- The user turns this by hand to open or shut the pressure valve of a hydraulic crimping tool, often with gloves on.
- It sits on the end of a stem, Ø5.95, that reaches 9 mm into it and has a Ø2 cross hole 4 mm inside the knob's inner face.
- A fixed hexagonal cap, 18 across flats, ends 2.3 mm short of that face when the valve is shut. Turning moves the knob up to 0.85 mm away from it.
- Torque to shut the valve: about 0.7 N m.
- It must not slip or come off the stem, and should have no sharp edges.
- Rain, mud and knocks; 5,000 a year.

For 0.7 N m, a Ø28 rim needs 50 N at its edge, which fingers in gloves can manage. On a Ø16 knob it would be nearly 90 N. The rim is 7 mm wide and knurled, with chamfers of 0.5 and 1 mm.

Toward the cap the knob narrows to a hub, Ø16 x 7 mm. The hub gives the cross pin a clear way in beside the rim, and a standard 2 x 16 mm spring pin ends flush with it. The Ø16 edge of the hub's inner face has a chamfer of 0.5 mm; left square, it would be a sharp edge in the open gap beside the cap, where a finger can reach it. The Ø2 hole lies 4 mm from the inner face, to match the stem. At 0.7 N m the pin sees about 120 N on each side, far below its strength.

The Ø6 bore is 10 mm deep, so the stem's 9 mm never bottoms. It is blind, which keeps mud out. Free-cutting steel suits a turned part with so little stress. Blackening slows rust only while it is oiled, so the knob is oiled when new and wiped with oil again after wet work.

The model, in FreeCAD:

```python
"""Release knob."""

import math
import FreeCAD as App
import Part
from FreeCAD import Vector

LEAD = 0.5
POINT = 118  # drill points
KNOB_D, KNOB_L, HUB_D, HUB_L, KNOB_BORE, KNOB_DEEP = 28, 14, 16, 7, 6, 10
KNOB_PIN, KNOB_PIN_AT = 2, 4


def point(d):
    """Height of a drill's point."""
    return d / 2 / math.tan(math.radians(POINT / 2))


ABOVE = Vector(0, 0, 1)


def drilled(at, along, d, depth):
    """The room that a drill leaves, from at, with its full diameter to depth."""
    shank = Part.makeCylinder(d / 2, depth, at, along)
    tip = Part.makeCone(d / 2, 0, point(d), at + along * depth, along)
    return shank.fuse(tip)


# the rim's knurl is drawn plain
hub_lead = Part.makeCone(HUB_D / 2 - LEAD, HUB_D / 2, LEAD)
hub = Part.makeCylinder(HUB_D / 2, HUB_L - LEAD, Vector(0, 0, LEAD))
lead = Part.makeCone(KNOB_D / 2 - LEAD, KNOB_D / 2, LEAD, Vector(0, 0, HUB_L))
rim = Part.makeCylinder(KNOB_D / 2, KNOB_L - 1 - HUB_L - LEAD, Vector(0, 0, HUB_L + LEAD))
top = Part.makeCone(KNOB_D / 2, KNOB_D / 2 - 1, 1, Vector(0, 0, KNOB_L - 1))
knob = hub.multiFuse([hub_lead, lead, rim, top]).removeSplitter()

knob = knob.cut(drilled(Vector(0, 0, 0), ABOVE, KNOB_BORE, KNOB_DEEP))
knob = knob.cut(Part.makeCylinder(KNOB_PIN / 2, 2 * KNOB_D, Vector(-KNOB_D, 0, KNOB_PIN_AT), Vector(1, 0, 0)))

result = knob.removeSplitter()
Part.show(result)
```
